A drone's spray boom would turn about the rail that it is clamped to. This strut holds it up, from a bracket under the hub to a collar on the boom. The two pivot pins are 526.7 mm apart. At each end sits a metal eye whose shoulder is 16 mm from its pin, with a spigot 6.8 mm across and 15 mm long that goes into the strut. The boom's weight pulls with about 40 N in a 3 g landing. Someone who lifts the boom's tip by hand pushes the strut seven times as hard, since the tip is 950 mm from the rail and the strut's line passes 135 mm from it. The full craft, 25 kg, tips over its far skid at about 35 N of lift, so the push reaches about 250 N. It hangs in the rotors' wash and gets wet with spray. 300 a year.

The push decides it, not the pull: a wire would carry 40 N but fold under a lifted boom. A 9 x 1 mm tube of 7075-T6 has 204 mm⁴. Between pins 527 mm apart it buckles at π² x 71,700 x 204 / 527² = 520 N, twice the push. A solid rod of the same mass, about 5.7 mm thick, would buckle near 130 N.

The 7 mm bore leaves 0.1 mm of glue round each spigot. Over 15 mm of length that is a bond of about 320 mm², so 250 N loads it with only 0.8 MPa.

The cut length is 494 mm. With two eyes that makes 526 mm, 0.7 mm short of the pins' distance. The eyes are set to the true length while the glue is wet, so the saw cut needs no fine tolerance. The ends stay square and plain.

The part in CadQuery (millimetres):

```python
"""Stay."""

import math
import cadquery as cq

ARM_Z = 335  # the arms' axes above the floor
PLATE_T = 2
PLATE_GAP = 40
FLOOR_Z = ARM_Z - PLATE_GAP / 2  # top of the lower plate
BELLY_Z = FLOOR_Z - PLATE_T
TUBE_WALL = 1
SKID_Y = 183
SKID_Z = 15
SPLAY = 16
RAIL_Z = 169


def leg_y(z):
    return SKID_Y - (z - SKID_Z) * math.tan(math.radians(SPLAY))


BOOM_RISE = 2
STAY_D, COLLAR_Y = 9, 534
COLLAR_PIN = 19
EYE_L = 16
ANCHOR_Y = 154
ANCHOR_DROP = 10
BOOM_FRAME = cq.Location((0, leg_y(RAIL_Z), RAIL_Z), (1, 0, 0), BOOM_RISE)
STAY_ENDS = [
    cq.Vector(0, ANCHOR_Y, BELLY_Z - ANCHOR_DROP),
    cq.Vector((BOOM_FRAME * cq.Location((0, COLLAR_Y, COLLAR_PIN))).toTuple()[0]),
]
STAY_L = math.floor((STAY_ENDS[1] - STAY_ENDS[0]).Length - 2 * EYE_L)
d = STAY_D
length = STAY_L

result = cq.Workplane("XY").circle(d / 2).circle(d / 2 - TUBE_WALL).extrude(length)
```
